This plate closes the end of a robot's link and carries the next joint module. Ten are needed a year.

Datum: middle of the plate; x across the link, y away from its main plate.

- Two webs, 1.52 mm thick and 9 mm apart inside, arrive square to the plate at x = ±5.26. Each has tabs 6 mm wide at y = +14 and −14.
- The main plate, 1.52 mm thick, arrives at y = −38 with a 6 mm tab in the middle.
- Side stays lie at x = 38 to 39.5 on both sides, with mortises 2.1 mm along the link and 6.2 mm high at y = 0.
- The module's round mounting board, 72 mm across, lies on the outer face. Four M3 screws come from that side at (±27, 0) and (0, ±27).
- No spanner reaches between the webs.
- The module applies 10 N m in any direction: up to 185 N on one screw.
- The link is soldered; it works indoors.

Two of the four screws end between webs only 9 mm apart, where a loose nut could not be held. I therefore give the plate 4.2 mm holes for clinch nuts. The nuts sit on the link side, so the screws pull them into the sheet. The holes are drilled, not lasered, for a clean fit.

The plate is laser-cut 6061-T6, 1.9 mm thick to suit the stays' mortises, then tumbled and tinned. An 18 mm upright band carries the webs' four slots and leaves 2.9 mm of metal outside each. A diamond of 3.2 mm struts and a 3 mm rim join this band to the side pads.

Each side screw is 11 mm from the tab in the stay, so its 185 N has a short way out of the plate. A notch in the lower edge takes the main plate's tab. The slot in the middle of the band carries no interface.

The part in CadQuery (millimetres):

```python
"""Wedge base. The link's main plate meets its -y edge. It takes clinch nuts, as no spanner reaches between the webs. z = 0 is its face on the link side."""

import math
import cadquery as cq

CELL = 76
HALF = CELL / 2
SHEET = 1.52
PLATE = 1.9
TAB, TAB_PLAY = 6, 0.2
BOLT_R = 27  # the four M3 screws lie on this radius
NODE_IN = 22.5  # how near a corner pad comes to the middle
RIB = 3.2
RIB_AT = 37
SPACER_NODE = 18
CLINCH_HOLE = 4.2
SPINE_GAP = 9
SPINE_LUGS = (24, 52)


def polar(r, degrees):
    return (r * math.cos(math.radians(degrees)), r * math.sin(math.radians(degrees)))


FACE_BOLTS = [polar(BOLT_R, a) for a in (0, 90, 180, 270)]


def bar(a, b, width):
    """A strut with round ends from a to b."""
    return (
        cq.Workplane("XY")
        .center((a[0] + b[0]) / 2, (a[1] + b[1]) / 2)
        .slot2D(math.dist(a, b) + width, width, math.degrees(math.atan2(b[1] - a[1], b[0] - a[0])))
        .extrude(PLATE)
    )


def pad(node):
    """The corner pad on +x."""
    return (
        cq.Workplane("XY")
        .polyline([(NODE_IN, -3), (NODE_IN + 4, -node / 2), (HALF, -node / 2), (HALF, node / 2), (NODE_IN + 4, node / 2), (NODE_IN, 3)])
        .close()
        .extrude(PLATE)
    )


window = cq.Workplane("XY").rect(CELL - 6, CELL - 6).extrude(PLATE).edges("|Z").fillet(2)
base = cq.Workplane("XY").rect(CELL, CELL).extrude(PLATE).edges("|Z").fillet(1.5).cut(window)

# Four struts between four corner pads
for sx in (1, -1):
    for sy in (1, -1):
        base = base.union(bar((sx * (RIB_AT - 5), sy * 5), (sx * 5, sy * (RIB_AT - 5)), RIB))
for angle in (0, 90, 180, 270):
    base = base.union(pad(SPACER_NODE).rotate((0, 0, 0), (0, 0, 1), angle))

base = base.union(cq.Workplane("XY").rect(SPACER_NODE, CELL).extrude(PLATE))
base = base.union(cq.Workplane("XY").rarray(CELL, 1, 2, 1).rect(2 * SHEET, TAB).extrude(PLATE))

lugs = [(sx * (SPINE_GAP + SHEET) / 2, at - HALF) for at in SPINE_LUGS for sx in (1, -1)]
result = (
    base
    .pushPoints([(0, 0)]).slot2D(16, 6, 90).cutBlind(PLATE)
    .pushPoints(lugs).rect(SHEET + TAB_PLAY, TAB + TAB_PLAY).cutBlind(PLATE)
    # what the edge loses to take the next frame's tab
    .pushPoints([(0, -HALF)]).rect(TAB + TAB_PLAY, 2 * SHEET).cutBlind(PLATE)
    .pushPoints(FACE_BOLTS).circle(CLINCH_HOLE / 2).cutBlind(PLATE)
)
```
